Keep the welding circuit, up to 113 V, off a robot arm. This part sits between tool flange and torch, and no metal may bridge it: leave at least 4 mm between the two sides' metal.

Seen from the torch, heights from the flange's face:
- Flange, 72 across: four M4 threads on a 56 mm circle from 67.5°; a 4 mm dowel at 22.5°, 6 high.
- Cable bush: bore 39, with a collar 48 across and 2 high lying on the flange. It centres the part and must be held down by it.
- Torch mount, 70 across: four M4 × 25 screws through 17 mm, on a 61 mm circle from 45°; a 4 mm dowel on the 56 circle at 202.5°, 6 long.

It carries a 10 kg tool and 20 N m of twist, near a hot torch, in dust and damp. 400 a year.

Phenolic laminate insulates, stays stiff when warm and takes threads. The disc is cut from 16 mm laminate sheet, turned to 70 outside and 39 inside, then drilled and tapped. Its layers then lie across the screws; in wound tube they would run along them, and the threads would split it. Paint seals the cut faces against damp.

The thickness comes from the gaps. At 14 mm:
- The flange's screws are M4 × 12 in 8 mm deep counterbores, so their heads end 4 mm below the torch.
- The torch's screws reach 8 mm in and end 6 mm above the flange. Their holes are blind.
- Each dowel reaches 6 mm into its own hole and stops 8 mm short of the other side.

Sideways, a torch screw passes the nearest flange screw's head at about 6 mm.

A recess of 48.1 × 2.1 on the flange's side fits over the bush's collar. It centres the disc and shuts the bush in. The dowels take the twist if a screw works loose.

The model, in build123d:

```python
"""Insulating disc."""

import math
from typing import NamedTuple
from build123d import *

METRIC = {3: (0.5, 3.4, 5.5, 2.5, 6), 4: (0.7, 4.5, 7, 3, 8), 5: (0.8, 5.5, 8.5, 4, 9.5), 6: (1, 6.6, 10, 5, 11),
          8: (1.25, 9, 13, 6, 14.5), 10: (1.5, 11, 16, 8, 17.5), 12: (1.75, 13.5, 18, 10, 20)}


class Bolts(NamedTuple):
    """A set of screws: thread, length, the thickness that they clamp, and where they stand on their face."""
    d: int
    length: float
    grip: float
    spots: list

    @property
    def pitch(self):
        return METRIC[self.d][0]

    @property
    def tap_drill(self):
        return math.floor((self.d - self.pitch) * 10 + 0.51) / 10

    @property
    def thread(self):
        return math.ceil(2 * (self.length - self.grip + 1.6 * self.pitch)) / 2

    @property
    def drilled(self):
        return self.thread + math.ceil(4 * self.pitch) / 2


def polar(radius, angle):
    return radius * math.cos(math.radians(angle)), radius * math.sin(math.radians(angle))


def ring(count, circle, first=0.0):
    """Evenly spaced spots on a pitch circle."""
    return [polar(circle / 2, first + k * 360 / count) for k in range(count)]


LEAD_IN = 0.5  # chamfer on the disc's turned edges; the screw and dowel holes have none
WIDE_PLAY = 0.1  # between the recess and the bush's collar, on the diameter
TOOL_CIRCLE, TORCH_CIRCLE, DISC_THICK, MOUNT_TOP = 56, 61, 14, 31
DISC_SCREWS = Bolts(4, 12, 6, ring(4, TOOL_CIRCLE, 67.5))
TORCH_SCREWS = Bolts(4, 25, MOUNT_TOP - DISC_THICK, ring(4, TORCH_CIRCLE, 45))
FLANGE_DOWEL = 4
DOWELS = ring(2, TOOL_CIRCLE, 22.5)
BUSH_BORE, BUSH_COLLAR = 39, (48, 2)
MOUNT_D = 70


def broken(section, edge=LEAD_IN):
    """A turned section (diameter, z), listed anticlockwise, as (radius, z) with its square outer corners chamfered."""
    corners, out = [Vector(d / 2, z) for d, z in section], []
    for a, b, c in zip(corners[-1:] + corners, corners, corners[1:] + corners[:1]):
        before, after = b - a, c - b
        size = min(edge, 0.4 * before.length, 0.4 * after.length)
        if edge and b.X > 0 and before.normalized().cross(after.normalized()).Z > 0.95:
            out += [b - before.normalized() * size, b + after.normalized() * size]
        else:
            out.append(b)
    return [(p.X, p.Y) for p in out]


def revolved(section, edge=LEAD_IN):
    """The solid of a turned section, about z."""
    return Solid.revolve(Face(Wire.make_polygon([(r, 0, z) for r, z in broken(section, edge)])), 360, Axis.Z)


def turned(section, edge=LEAD_IN, mode=Mode.ADD):
    with BuildSketch(Plane.XZ) as half:
        Polygon(*broken(section, edge), align=None)
    revolve(half.sketch, Axis.Z, mode=mode)


def hollow(steps, mouth=LEAD_IN):
    """The room of a stepped bore (diameter, depth) under z = 0, with a lead-in at each step."""
    section, top = [(0, 0)], 0
    for d, depth in steps:
        section += [(d + 2 * mouth, -top), (d, -top - mouth), (d, -depth)] if mouth else [(d, -top), (d, -depth)]
        top = depth
    return revolved(section + [(0, -top)], 0)


def bored(steps, mouth=LEAD_IN):
    add(hollow(steps, mouth), mode=Mode.SUBTRACT)


def drilled(spots, d, depth):
    with Locations(*spots):
        bored([(d, depth)], 0)


def cleared(bolts, depth, sunk=0.0):
    """Clearance holes; sunk is the depth of their counterbores."""
    _, hole, _, _, counterbore = METRIC[bolts.d]
    with Locations(*bolts.spots):
        bored([(counterbore, sunk), (hole, depth)] if sunk else [(hole, depth)], 0)


def tapped(bolts, through=0.0):
    """Tapped holes, blind with the drill's run-on, or through a wall."""
    with Locations(*bolts.spots):
        bored([(bolts.d, through)] if through else [(bolts.d, bolts.thread), (bolts.tap_drill, bolts.drilled)], 0)


DISC_RECESS = (BUSH_COLLAR[0] + WIDE_PLAY, BUSH_COLLAR[1] + 0.1)
DISC_SECTION = [(BUSH_BORE, DISC_RECESS[1]), DISC_RECESS, (DISC_RECESS[0], 0), (MOUNT_D, 0), (MOUNT_D, DISC_THICK), (BUSH_BORE, DISC_THICK)]

with BuildPart() as insulator:
    turned(DISC_SECTION)
    with Locations((0, 0, DISC_THICK)):
        cleared(DISC_SCREWS, DISC_THICK, DISC_THICK - DISC_SCREWS.grip)
        tapped(TORCH_SCREWS)
        drilled(DOWELS, FLANGE_DOWEL + 0.1, DISC_THICK)

result = insulator.part
```
